Background: a robot's vertical shaft slides through two nuts. If it overruns its stroke, a collar on the shaft would strike a nut's end. This part goes between them, one at each end of travel.

Requirements:
- Shaft Ø20 mm, sliding and turning; collar Ø40 mm
- Each nut's end has a recess Ø34 mm, 3 mm deep
- At the ends of the normal stroke the collar stops 18 mm from one nut's end face and 26 mm from the other; at least 8 mm must stay free
- Impact: 15 kg at 250 mm/s (7.6 kg of shaft, collars and load, and about as much again for the nut, pulleys and motor, which turn as the shaft slides and must stop with it), with the drive still pushing at up to 500 N
- It must stay in place upside down, without tools or glue
- 4,000 a year

The blow is small, ½ × 15 × 0.25² = 0.47 J, so a plain elastic ring is enough. It is sawn from polyurethane tube, which needs no mould.

The outside is 34.4 mm for a 34 mm recess, so the ring is squeezed in and holds itself, also when it hangs. The Ø22 bore leaves the shaft more than 0.6 mm all round, even when squeezed. The length is 11 mm: 3 mm sit in the recess and 8 mm stand out, which leaves 10 mm free at the tighter end of the stroke.

The ring's section is 549 mm², so the drive's 500 N press it with only 0.9 MPa. One size serves both nuts.

CAD program (CadQuery, mm):

```python
"""J3 buffer. Sits in the end of each nut, where a collar lands."""

import cadquery as cq

J3_BUFFER_D = 34
J3_BUFFER_BORE = 22
J3_BUFFER_L = 11

BUFFER_GRIP = 0.4
outside = J3_BUFFER_D + BUFFER_GRIP
bore = J3_BUFFER_BORE
length = J3_BUFFER_L

result = (
    cq.Workplane("XY")
    .circle(outside / 2)
    .circle(bore / 2)
    .extrude(length)
)
```
